An operator in wet gloves opens and shuts a valve with this wheel. Heights are from the shoulder that the hub sits on.

Interfaces:
- A brass hexagon, 26.9 across flats and 11 long, with its corners turned to 30.5, drives the valve.
- Above it an M25 × 1.5 thread runs from 13.5 to 23.5. A lock nut, 38 across and 7 high, must clamp the hub with its whole height engaged.
- Below, the hub's face runs on a thrust washer of 42 outside diameter. Two yoke plates end 0.5 under the shoulder, 32 to 36 from the axis.

Demands:
- At most 200 across.
- 350 N at the rim without breaking, and knocks.
- 7.6 kN of thrust when opening, from the lock nut through the hub to the washer.
- About 8 N m in normal use, at well under 200 N.
- Outdoors; 2,000 a year, cheaply.

Ductile iron takes knocks that would crack grey iron, and sand casting is cheap for a spoked shape at this volume. The casting is powder coated.

The rim is 172 across, so 8 N m needs about 95 N. Eighteen low ribs stand 1 mm proud for wet gloves and bring the wheel to 174.

The hub is 14 high. That is just above the start of the thread at 13.5, so the nut clamps iron, and its 7 mm ends at 21, inside the thread. A diameter of 44 covers the thrust washer and leaves about 6 mm of iron outside the hexagon's corners. The hole is broached to 27.

Five spokes, about 16 wide, rise outward in a shallow dish and so clear the yoke plates. The rim is hollow from below, with walls of about 4.2, which saves iron. One core forms that hollow and the dish. The rim has 4° of draft and the hub 2°.

The model, in CadQuery:

```python
"""Handwheel."""

import cadquery as cq
from math import asin, atan, cos, degrees, hypot, radians, sin, sqrt, tan

CHAMFER = 0.5
HUB_FLATS = 27
WHEEL_D, RIM_W, RIM_FOOT, RIM_TOP, RIM_ROUND, DRAFT = 172, 18, 7, 21, 8, 4
RIM_WALL = 4.2  # iron runs no thinner in sand
HUB_D, HUB_H, DISH, DISH_CENTRE = 44, 14, 9, 9
SPOKES, SPOKE_W, SPOKE_FOOT, SPOKE_ROUND, WINDOW_R, FLUTE_L, FLUTE_W = 5, 17, 2, 3, 9, 40, 7
RIBS = 18
RIB_R = 7
RIB_H = 1
RIB_TOP = 19.5


def turned(points, top_round=0):
    """Revolves an outline of (radius, z) about z, its topmost corners rounded."""
    outline = cq.Sketch().polygon([*points, points[0]])
    if top_round:
        outline = outline.vertices(">Y").fillet(top_round).reset()
    return cq.Workplane("XZ").placeSketch(outline).revolve(360, (0, 0, 0), (0, 1, 0))


def wheel_hollow():
    """The room under the dish: the cone below the spokes, the channel in the rim and a flute in each spoke."""
    out, inner, lean = WHEEL_D / 2, WHEEL_D / 2 - RIM_W, tan(radians(DRAFT))
    lip, ceiling = SPOKE_FOOT + DISH, RIM_TOP - RIM_WALL
    slope = degrees(atan(DISH / (inner - HUB_D / 2)))
    r, straight = FLUTE_W / 2, (FLUTE_L - FLUTE_W) / 2
    bulge = r * sqrt(0.5)
    flute = (
        cq.Workplane("XY")
        .moveTo(-FLUTE_L / 2, 0)
        .threePointArc((-straight - bulge, bulge), (-straight, r))
        .lineTo(straight, r)
        .threePointArc((straight + bulge, bulge), (FLUTE_L / 2, 0))
        .close()
        .revolve(360, (0, 0, 0), (1, 0, 0))
        .rotate((0, 0, 0), (0, 1, 0), -slope)
        .translate((0, 0, SPOKE_FOOT + DISH / 2 - 0.5))
        .val()
    )
    flutes = (
        cq.Workplane("XY")
        .polarArray((HUB_D / 2 + inner) / 2, 0, 360, SPOKES)
        .eachpoint(lambda loc: flute.moved(loc))
    )
    hollow = turned(
        [
            (0, 0),
            (0, SPOKE_FOOT),
            (HUB_D / 2 - 2, SPOKE_FOOT),
            (inner - 1, lip),
            (inner + RIM_WALL, lip),
            (inner + RIM_WALL + (ceiling - lip) * lean, ceiling),
            (out - RIM_WALL - (ceiling - RIM_FOOT) * lean, ceiling),
            (out - RIM_WALL, RIM_FOOT),
            (out + RIM_W / 2 - 1, RIM_FOOT),
            (out + RIM_W / 2, 0),
        ],
        RIM_ROUND / 2,
    )
    return hollow.union(flutes)


def wheel_windows():
    """The openings between the spokes, widening upward."""
    inner, hub, lean = WHEEL_D / 2 - RIM_W, HUB_D / 2, tan(radians(DRAFT))
    r_out, r_in = inner - (SPOKE_FOOT + DISH) * lean, hub + 1
    step = radians(360 / SPOKES)
    a_out, a_in = asin(SPOKE_W / 2 / r_out), asin(SPOKE_W / 2 / r_in)

    def at(r, angle):
        return r * cos(angle), r * sin(angle)

    outline = (
        cq.Workplane("XY")
        .moveTo(*at(r_in, a_in))
        .lineTo(*at(r_out, a_out))
        .threePointArc(at(r_out, step / 2), at(r_out, step - a_out))
        .lineTo(*at(r_in, step - a_in))
        .threePointArc(at(r_in, step / 2), at(r_in, a_in))
        .close()
        .val()
    )
    face = cq.Face.makeFromWires(outline)
    face = face.fillet2D(WINDOW_R, [v for v in face.Vertices() if hypot(v.X, v.Y) > inner / 2])
    face = face.fillet2D(WINDOW_R / 2, [v for v in face.Vertices() if hypot(v.X, v.Y) < hub + 2])
    window = cq.Solid.extrudeLinear(face, cq.Vector(0, 0, RIM_TOP + 1), -DRAFT)
    return cq.Workplane("XY").polarArray(0, 0, 360, SPOKES).eachpoint(lambda loc: window.moved(loc))


def wheel_crown():
    """The handwheel as seen from above: rim with grip ribs, dish and windows, all leaning inward."""
    out, lean = WHEEL_D / 2, tan(radians(DRAFT))
    rib = (
        cq.Workplane(obj=cq.Solid.makeCone(RIB_R + RIM_FOOT * lean, RIB_R - (RIB_TOP - RIM_FOOT) * lean, RIB_TOP))
        .edges(">Z")
        .fillet(RIB_R - 1)
        .val()
    )
    ribs = (
        cq.Workplane("XY")
        .polarArray(out + RIB_H - RIB_R, 0, 360, RIBS)
        .eachpoint(lambda loc: rib.moved(loc))
    )
    crown = turned(
        [
            (0, 0),
            (out + RIM_FOOT * lean, 0),
            (out - (RIM_TOP - RIM_FOOT) * lean, RIM_TOP + 1),
            (0, DISH_CENTRE),
        ],
        RIM_ROUND,
    ).cut(wheel_windows())
    dish = crown.faces("%CONE").filter(lambda f: len(f.innerWires()) == SPOKES).val()
    crown = crown.newObject([e for w in dish.innerWires() for e in w.Edges()]).fillet(SPOKE_ROUND)
    return crown.union(ribs)


def wheel_hub():
    lean = tan(radians(DRAFT / 2))
    return turned([(0, 0), (HUB_D / 2, 0), (HUB_D / 2 - HUB_H * lean, HUB_H), (0, HUB_H)])


corner_r = HUB_FLATS / 2 / cos(radians(30))
corners = [(corner_r * cos(radians(a)), corner_r * sin(radians(a))) for a in range(0, 360, 60)]
bore = cq.Workplane("XY").polyline(corners).close().extrude(HUB_H)
countersink = cq.Workplane(obj=cq.Solid.makeCone(HUB_FLATS / 2 + CHAMFER, 0, HUB_FLATS / 2 + CHAMFER))

result = wheel_crown().cut(wheel_hollow()).union(wheel_hub()).cut(bore).cut(countersink)
```
